- Supports the inner end of a short 30 mm shaft that drives a gripper's sliding floor.
- Datum: the inner face of a 15 mm side plate, and the shaft's axis. The plate has a 55 mm bore there, which also holds the shaft's outer bearing from 5.2 mm in, and can be drilled for screws.
- Bearing to house: 55 mm outside, 13 wide, with a snap ring 9.8 mm from one end.
- A sprocket on the shaft has its teeth 87 mm from the plate. Its hub begins at 57.2 mm.
- A frame rail passes 37 mm below the axis.
- The sprocket loads this bearing with up to 1.6 kN.
- Four per gripper, 1,200 a year.

The sprocket overhangs, so its bearing should stand as close to it as the hub allows. The block is 54 mm long. With the snap ring on its end face, the bearing stands out by 3.2 mm and ends at 57.2 mm, right at the hub. The two bearings are then 62 mm apart.

It is sawn from 70 mm square bar of 6061. The square clears the rail by 2 mm, and its corners hold four M6 threads on a 52 mm square, outside the bore. The screws come through the plate.

The rest is lathe work. A spigot 4 mm long enters the plate's 55 mm bore, which puts both bearings on one axis without dowels. The bearing's seat is 11 mm deep and slightly tight, and its floor stays clear of the ring, so the snap ring alone sets the position. A 46 mm bore lets the shaft through.

The part in FreeCAD (millimetres):

```python
"""Bearing block."""

import FreeCAD as App
import Part
from FreeCAD import Vector

PILOT_PLAY = 0.06
BEARING_GRIP = 0.03  # the seat is half of this under the bearing's outside diameter
PITCH = {6: 1}
TAP_DRILL = {6: 5}


def corners(w, h):
    return [(w / 2, h / 2), (-w / 2, h / 2), (-w / 2, -h / 2), (w / 2, -h / 2)]


def turned(profile):
    """Revolves a profile (r, z) about the Z axis."""
    points = [Vector(r, 0, z) for r, z in profile]
    face = Part.Face(Part.makePolygon([*points, points[0]]))
    return face.revolve(Vector(0, 0, 0), Vector(0, 0, 1), 360)


def tapped(points, m, depth):
    """Cutters for blind tapped holes that go up from z = 0."""
    d, drill_depth = TAP_DRILL[m], depth + 3 * PITCH[m]
    drill = turned([
        (0, 0), (m / 2, 0), (m / 2, depth), (d / 2, depth),
        (d / 2, drill_depth), (0, drill_depth + 0.3 * d),
    ])
    return [drill.translated(Vector(x, y, 0)) for x, y in points]


def shaft_r(d, play=PILOT_PLAY):
    return (d - play) / 2


SHAFT_D = 30
SHAFT_BEARING = (SHAFT_D, 55, 13)
BLOCK_SQUARE, BLOCK_L, BLOCK_BOLTS = 70, 54, corners(52, 52)  # each floor sprocket has a short shaft of its own, so that none crosses the gripper's opening
BLOCK_SEAT_R = (SHAFT_BEARING[1] - BEARING_GRIP / 2) / 2
BEARING_BLOCK = [
    (23, -4), (shaft_r(SHAFT_BEARING[1]) - 0.5, -4), (shaft_r(SHAFT_BEARING[1]), -3.5), (shaft_r(SHAFT_BEARING[1]), 0), (50, 0), (50, BLOCK_L),
    (BLOCK_SEAT_R + 0.5, BLOCK_L), (BLOCK_SEAT_R, BLOCK_L - 0.5), (BLOCK_SEAT_R, BLOCK_L - 11), (23, BLOCK_L - 11),
]

square = Part.makeBox(
    BLOCK_SQUARE, BLOCK_SQUARE, 2 * (BLOCK_L + 1),
    Vector(-BLOCK_SQUARE / 2, -BLOCK_SQUARE / 2, -(BLOCK_L + 1)),
)
block = turned(BEARING_BLOCK).common(square)
block = block.cut(tapped(BLOCK_BOLTS, 6, 17))

result = block.removeSplitter()
Part.show(result)
```
